The back of a furnace case is closed by a removable panel weighing 1.5 kg, and its two upright edges need something to screw into: one piece on each side, 600 a year. Take the case's mid-height and the inner face of its side panel as datum. Three 4.2 mm tapping screws arrive from behind on each side, 10 mm in from the side panel, at mid-height and 190 above and below. The piece joins the side panel's inside and meets the rear panel's front face. Flanges of the case's top and floor leave 440 mm between them. A hot box slides in past it, the heads of its side screws 29.5 mm from the side panel.

An angle does this job: one leg lies flat against the side panel for spot welds, the other faces the rear panel and takes its screws. It's cut by laser from 1.2 mm DC01, given a single bend and powder-coated with the case.

The screw leg is 20 mm wide, which centres the screws at 10 mm and leaves 9.5 mm for the box and its screw heads to pass. The welded leg is 15 mm. At 439.6 mm long, the post drops between the flanges with 0.2 mm at each end.

The pilot holes are 3.2 mm, for the tapping screws to cut their own thread. They lie symmetrically about mid-height, so the same post, turned end for end, fits the other side.

CAD program (FreeCAD, mm):

```python
"""Rear post, drawn lying down.

X runs from the middle of the case, with the side panel's inner face at 173.8;
Y runs along the post's height, from mid-height;
Z runs forward from the rear panel's front face.
"""

import math

import FreeCAD as App
import Part
from FreeCAD import Vector

WIDTH, HEIGHT = 350, 470
SHEET = 1.2
LAP = 15
PLAY = 0.2
BEND, INNER_W = 2 * SHEET, WIDTH - 2 * SHEET
POST_W, REAR_SCREW_PITCH = 20, 190
PILOT = {2.9: 2.3, 3.5: 2.7, 4.2: 3.2}

length = HEIGHT - 2 * (LAP + PLAY)
reach = INNER_W / 2

end = -length / 2
p1 = Vector(reach - POST_W, end, 0)
p2 = Vector(reach - BEND, end, 0)
p3 = Vector(reach, end, BEND)
p4 = Vector(reach, end, LAP)
p5 = Vector(reach - SHEET, end, LAP)
p6 = Vector(reach - SHEET, end, BEND)
p7 = Vector(reach - BEND, end, SHEET)
p8 = Vector(reach - POST_W, end, SHEET)

bend_centre = Vector(reach - BEND, end, BEND)
bend_middle = Vector(math.sqrt(0.5), 0, -math.sqrt(0.5))

profile = Part.Wire([
    Part.LineSegment(p1, p2).toShape(),
    Part.Arc(p2, bend_centre + bend_middle * BEND, p3).toShape(),
    Part.LineSegment(p3, p4).toShape(),
    Part.LineSegment(p4, p5).toShape(),
    Part.LineSegment(p5, p6).toShape(),
    Part.Arc(p6, bend_centre + bend_middle * (BEND - SHEET), p7).toShape(),
    Part.LineSegment(p7, p8).toShape(),
    Part.LineSegment(p8, p1).toShape(),
])
post = Part.Face(profile).extrude(Vector(0, length, 0))

for y in (-REAR_SCREW_PITCH, 0, REAR_SCREW_PITCH):
    post = post.cut(
        Part.makeCylinder(PILOT[4.2] / 2, 3 * SHEET, Vector((INNER_W - POST_W) / 2, y, -SHEET))
    )

result = post
Part.show(result)
```
